- Purpose: holds the lower eye of a gas spring inside a column's channel, above the base beam.
- Datum: the beam's top face, on the axis of its countersunk hole for an M8 x 40 screw from below. The beam is 20 mm thick.
- Channel: 32 mm wide and 33 mm deep, open to the front. The axis lies 16 mm behind its front edge.
- Spring eye: centre 97 mm above the datum, 10 mm thick, 9 mm outer radius, bore 8.1 mm, on an 8 x 28 mm pin that lies across the channel. The eye turns slightly on the pin.
- The spring's release head, 20 x 22 mm, begins 12.2 mm above the pin and must stay clear.
- Load: 257 N downward, from the head's weight and a hand's push.
- 300 a year; dry, indoors.

The eye sits 97 mm above the beam, so the part is a post with a fork on top. I saw it from 6061-T6 flat bar, 30 x 25 mm, and mill it to 28 x 24 mm, so that it stands in the channel with 2 mm at each side. The 28 mm also matches the pin's length.

The fork is milled 10.4 mm wide, which gives the 10 mm eye 0.2 mm a side. Its floor is 15 mm below the pin, 6 mm under the eye's edge. The cheeks end 10 mm above the pin, 2.2 mm under the release head, which lets the eye turn by 11 degrees. Cheeks of 12 mm would leave only 0.2 mm. That is too little: the head reaches 11 mm to front and rear of the pin, so it would strike them once the eye turned by about 1 degree, and a tolerance of 0.2 mm on the cheeks' height would use up the gap.

The pin hole is reamed in line through both cheeks to 7.98 mm, so the pin is pressed in and the eye turns on it. Each cheek is 8.8 mm thick: 257 / (2 x 8.8 x 8) = 1.8 MPa, so the load is no concern. An M8 thread 24 mm deep in the base takes the 20 mm of screw that comes through the beam.

The model, in CadQuery:

```python
"""Spring foot."""

import math
import cadquery as cq

FRAME_LOW = 31
BEAM_T = 20
BEAM_TOP = FRAME_LOW + BEAM_T
SPRING_EYE_Z = 148
FORK_W, FORK_T, FORK_GAP, FORK_DEEP, FORK_PIN = 28, 24, 10.4, 22, 10  # the cheeks end low enough for the release head to tilt
COARSE = {3: 0.5, 4: 0.7, 5: 0.8, 6: 1, 8: 1.25, 10: 1.5}


def tan(degrees):
    return math.tan(math.radians(degrees))


def tapped(m, depth):
    """A coarse thread of that depth, drilled three pitches deeper."""
    r = round(m - COARSE[m] + 0.01, 1) / 2
    drilled = depth + 3 * COARSE[m]
    return (
        cq.Workplane("XY")
        .polyline([(0, 0), (m / 2, 0), (m / 2, depth), (r, depth), (r, drilled), (0, drilled + r / tan(59))])
        .close()
        .revolve(360, (0, 0), (0, 1))
    )


SPRING_FOOT_L = SPRING_EYE_Z - BEAM_TOP

length = SPRING_FOOT_L

# A fork's pin lies along x through the origin, and its bar runs to -y.
gap = (
    cq.Workplane("XY")
    .box(FORK_GAP, 2 * FORK_DEEP + 6, 2 * FORK_T)
    .edges("|Z")
    .fillet(4.5)
    .translate((0, FORK_PIN, 0))
)
pin = cq.Workplane("YZ").circle(7.98 / 2).extrude(FORK_W, both=True)

bar = (
    cq.Workplane("XY")
    .box(FORK_W, FORK_PIN + length, FORK_T)
    .translate((0, (FORK_PIN - length) / 2, 0))
    .cut(gap)
    .cut(pin)
    .cut(tapped(8, 24).translate((0, -length, 0)))
)

result = bar
```
